Please design the member between shoulder and elbow of a 5 kg robot arm. At each end it enters a collar with a bore of 85.1, 42.5 deep, and rests on a lip with an 80 bore; the two lips are 302 apart. Measured from each lip, sixteen M4 screws come in radially at 4.25, evenly spaced with the first at 11.25°, and one 3 mm pin at 180°. They should lock the member as well as the collar.

The worst load is 200 N m, as bending or as twist. Two cables of 4.5 and 3.4 run through the middle. Every gram here is carried by the shoulder motor. It is in plain view, gets wiped with alcohol, and 500 are needed yearly.

Bending and twist with cables inside ask for a round tube. 6061-T6 keeps it light and polishes well. It is turned to 85, because the 0.1 of play in the collars is the glue gap and drawn tube varies too much for that.

The wall is 2.5. The section modulus is then 12,980 mm³, so 200 N m gives 15 MPa; across a row of screw holes, which take 72 of 267 mm, about 21. The same twist gives 7.7 MPa of shear. The 80 bore matches the collars' lips, so the cables meet no step.

Glue over 42.5 mm carries the twist at 0.4 MPa. The 4.5 holes let the M4 screws reach in as a second lock, and a 3.03 hole takes the pin that holds the angle while the glue cures.

CAD program (FreeCAD, mm):

```python
"""Upper tube."""

import math

import FreeCAD as App
import Part
from FreeCAD import Vector

UPPER_ARM = 425  # J2 to J3
CLEAR = {2.5: 2.9, 3: 3.4, 4: 4.5, 6: 6.6, 8: 9, 10: 11}
LEAD = 0.5  # lead-in chamfer
SLIP = 0.03

# large joint
PORT = 72  # origin to the port face
BAND_W = 12.5
PORT_SCREWS = 16  # radial, under the seam band
SPIGOT_L = 12
M = 4  # screws of gear, flange and port
SCREW_BACK = BAND_W / 2  # port face to its screws
PORT_ANGLES = [(k + 0.5) * 360 / PORT_SCREWS for k in range(PORT_SCREWS)]

TUBE_WALL = 2.5
UPPER_TUBE_D = 85
TUBE_STOP = 1.5  # lip in a collar
COLLAR_PIN, COLLAR_PIN_AT = (3, 12), 180  # clocks a collar on its tube while the bond cures
UPPER_TUBE_L = UPPER_ARM - 2 * (PORT - SPIGOT_L + TUBE_STOP)
TUBE_LOCK = SPIGOT_L - TUBE_STOP - SCREW_BACK  # the port's screws reach into the tube this far from its end


def polar(r, angle, z=0):
    return Vector(r * math.cos(math.radians(angle)), r * math.sin(math.radians(angle)), z)


def bored(d, deep, r, angle, z):
    """A radial drill, from 1 mm outside the round face to its depth."""
    return Part.makeCylinder(d / 2, deep + 1, polar(r - deep, angle, z), polar(1, angle))


def tube_lock(d, z):
    """The holes for a port's screws and for the collar's pin."""
    holes = [bored(CLEAR[M], 4, d / 2, a, z) for a in PORT_ANGLES]
    holes.append(bored(COLLAR_PIN[0] + SLIP, 4, d / 2, COLLAR_PIN_AT, z))
    return holes


def make_upper_tube():
    outside = Part.makeCylinder(UPPER_TUBE_D / 2, UPPER_TUBE_L)
    bore = Part.makeCylinder(UPPER_TUBE_D / 2 - TUBE_WALL, UPPER_TUBE_L + 2, Vector(0, 0, -1))
    tube = outside.cut(bore)
    rims = [e for e in tube.Edges if isinstance(e.Curve, Part.Circle)]
    tube = tube.makeChamfer(LEAD, rims)
    for z in (TUBE_LOCK, UPPER_TUBE_L - TUBE_LOCK):
        tube = tube.cut(tube_lock(UPPER_TUBE_D, z))
    return tube


result = make_upper_tube()
Part.show(result)
```
